Background: a small sealed box on a scanner's arm holds a junction board. All its leads must be plugged in by hand, and the box is too narrow for fingers. Design its lid.

Origin at the middle of the lid; u across, v up, depth from the inner face.
- Box: 48 x 48 mm face, opening 40 x 34 mm with corners of 10 mm radius, centred at v 3, 48 mm deep. M3 threads at (±20.5, 20.5) and (±19, -19). A 1 mm rubber gasket lies in a rebate round the opening, 0.8 mm deep and 2.5 wide.
- Board: 38 x 24 x 1.6 mm, standing square to the lid. Its back lies at u 12, its middle at v 3, depth 24.5. Two M3 screws at depth 9.5, v -2 and 8.
- Through the lid: one M12 x 1 socket with a 15 mm plug, and two M8 glands with 11 mm hexagons. Two more leads come in through glands in the box's far wall.
- IP65, outdoors. 60 a year.

Since fingers can't work inside the box, the board hangs on the lid and comes out with it, and its plugs are made in the open. The two leads from the far wall need 50 mm of slack for this: they are drawn in through their loosened glands, and back out as the lid closes.

A rib on the inner face carries the board: 20 mm wide, 6 thick and 13 high, enough for the two M3 threads at 9.5 mm depth. The board is light, so one edge is enough to hold it.

The plate is 4 mm thick. It presses the gasket from 1 mm to 0.8, a fifth, and gives the socket and glands their threads. Its four screws stand outside the gasket, so their holes need no sealing.

The socket sits at (4, 6) and the glands at (-13, 3) and (-8, -9). The glands are 13 mm apart, just enough for their hexagons to turn past each other, and the plug clears both.

Plate and rib are milled in one piece from 6061, rib side first, and anodised. A screwed-on rib would need more holes through the sealed face.

CAD program (OpenSCAD, mm):

```openscad
// Encoder lid.
//
// The board sits on a rib inside, and comes out with the lid, so that its plugs are made in the open.
//
// The origin here isn't the lid's middle: x is u - 21, y is v + 26, and z is depth + 4, from the outer face.

$fn = 96;
eps = 0.01;

CLEAR_M3 = 3.4;
BOX_SIDE = 48;
BOX_AT = [-21, 26];
LID_T = 4;
BOX_ROOM_AT = [-21, 29];
LID_SCREWS = [[-41.5, 46.5], [-0.5, 46.5], [-40, 7], [-2, 7]];
BOX_SOCKET = [-17, 32];
BOX_GLANDS = [[-34, 29], [-29, 17]];  // each lead has a gland of its own
RIB_Y = -9;
RIB_T = 6;
RIB_W = 20;
RIB_L = 13;
ARM_BOARD_X = 24.5;
ARM_BOARD_SCREWS = [[-15, -5], [-15, 5]];

// A rectangle with rounded corners about a centre.
module pad(length, width, r, centre = [0, 0]) {
    translate(centre)
        offset(r = r)
            square([length - 2 * r, width - 2 * r], center = true);
}

// Holes through the lid.
module bored(points, d) {
    for (p = points)
        translate([p[0], p[1], -eps])
            cylinder(d = d, h = LID_T + 2 * eps);
}

// Tapping holes through the rib, for the board's screws.
module rib_taps() {
    for (s = ARM_BOARD_SCREWS)
        translate([RIB_Y - eps, BOX_ROOM_AT[1] + s[1], LID_T + ARM_BOARD_X + s[0]])
            rotate([0, 90, 0])
                cylinder(d = 3, h = RIB_T + 2 * eps);
}

module encoder_lid() {
    difference() {
        union() {
            linear_extrude(LID_T)
                pad(BOX_SIDE, BOX_SIDE, 1.5, BOX_AT);
            translate([0, 0, LID_T - eps])
                linear_extrude(RIB_L + eps)
                    pad(RIB_T, RIB_W, 1, [RIB_Y + RIB_T / 2, BOX_ROOM_AT[1]]);
        }
        rib_taps();
        bored(LID_SCREWS, CLEAR_M3);
        bored([BOX_SOCKET], 12);  // M12 x 1 for a size 1 socket
        bored(BOX_GLANDS, 8);
    }
}

encoder_lid();
```
